A 1.5 kg plastic cover hangs on four of these, two at the front and two at the rear, so 80 a year. Its lower edge clears the deck by 0.3 mm, so they carry its weight too.

Take the foot of the cover's inner wall, at deck level, as datum. The wall leans inward by 3° as it rises. An M5 screw enters square to it from outside, 26 mm above the deck, and nobody can reach behind the wall to hold a nut. Two M6 screws go down into the deck, 18 and 38 mm inward from the datum. In a collision each piece feels about 35 N along the robot.

It's an angle in 2 mm 5052, laser-cut and folded once. The leg is folded to the wall's own 3° lean, so the thin plastic is clamped flat and isn't bent by its screw.

The leg is 36 mm high and 24 wide. From the top of the bend to the screw is about 22 mm, so 35 N gives 0.77 N m on a modulus of 16 mm³, or 48 MPa. A 6.4 mm hole in the leg takes a pressed-in M5 nut, which answers the lack of access from behind. The foot is 46 mm long with two 6.6 mm holes in line, so the bracket can't swing when the cover's screw is tightened.

CAD program (CadQuery, mm):

```python
"""Cover bracket. The leg leans with the cover's wall; the foot points to +y."""

import math
import cadquery as cq

CLEAR = {3: 3.4, 4: 4.5, 5: 5.5, 6: 6.6, 8: 9}

SHEET, BEND_R = 2, 2  # the sheet's thickness and the bend's inner radius
COVER_WALL = 2.6
COVER_DRAFT = 3
COVER_SCREW_Z, COVER_BRACKET_W, COVER_BRACKET_H, COVER_BRACKET_L, COVER_BRACKET_HOLES = 26, 24, 36, 46, (18, 38)

COVER_LEAN = math.tan(math.radians(COVER_DRAFT))
COVER_INTO_FRONT = cq.Vector(0, math.cos(math.radians(COVER_DRAFT)), -math.sin(math.radians(COVER_DRAFT)))
COVER_BRACKET_HOLE = cq.Vector(0, COVER_SCREW_Z * COVER_LEAN - COVER_WALL, COVER_SCREW_Z) + COVER_INTO_FRONT * COVER_WALL
COVER_BRACKET_HOLE_D = 6.4

top = (COVER_BRACKET_H * COVER_LEAN, COVER_BRACKET_H)
inner_top = (top[0] + SHEET * COVER_INTO_FRONT.y, top[1] + SHEET * COVER_INTO_FRONT.z)
inner_corner = (SHEET * COVER_INTO_FRONT.y / (1 + COVER_INTO_FRONT.z), SHEET)

bracket = (
    cq.Workplane("YZ")
    .polyline([top, (0, 0), (COVER_BRACKET_L, 0), (COVER_BRACKET_L, SHEET), inner_corner, inner_top])
    .close()
    .extrude(COVER_BRACKET_W / 2, both=True)
)
bracket = bracket.edges("|X").edges(cq.selectors.NearestToPointSelector((0, 0, 0))).fillet(BEND_R + SHEET)
bracket = bracket.edges("|X").edges(cq.selectors.NearestToPointSelector((0, *inner_corner))).fillet(BEND_R)

foot_holes = (
    cq.Workplane("XY")
    .pushPoints([(0, y) for y in COVER_BRACKET_HOLES])
    .circle(CLEAR[6] / 2)
    .extrude(SHEET)
)
leg_hole = (
    cq.Workplane(cq.Plane(COVER_BRACKET_HOLE, xDir=(1, 0, 0), normal=COVER_INTO_FRONT))
    .circle(COVER_BRACKET_HOLE_D / 2)
    .extrude(2 * SHEET, both=True)
)

result = bracket.cut(foot_holes).cut(leg_hole)
```
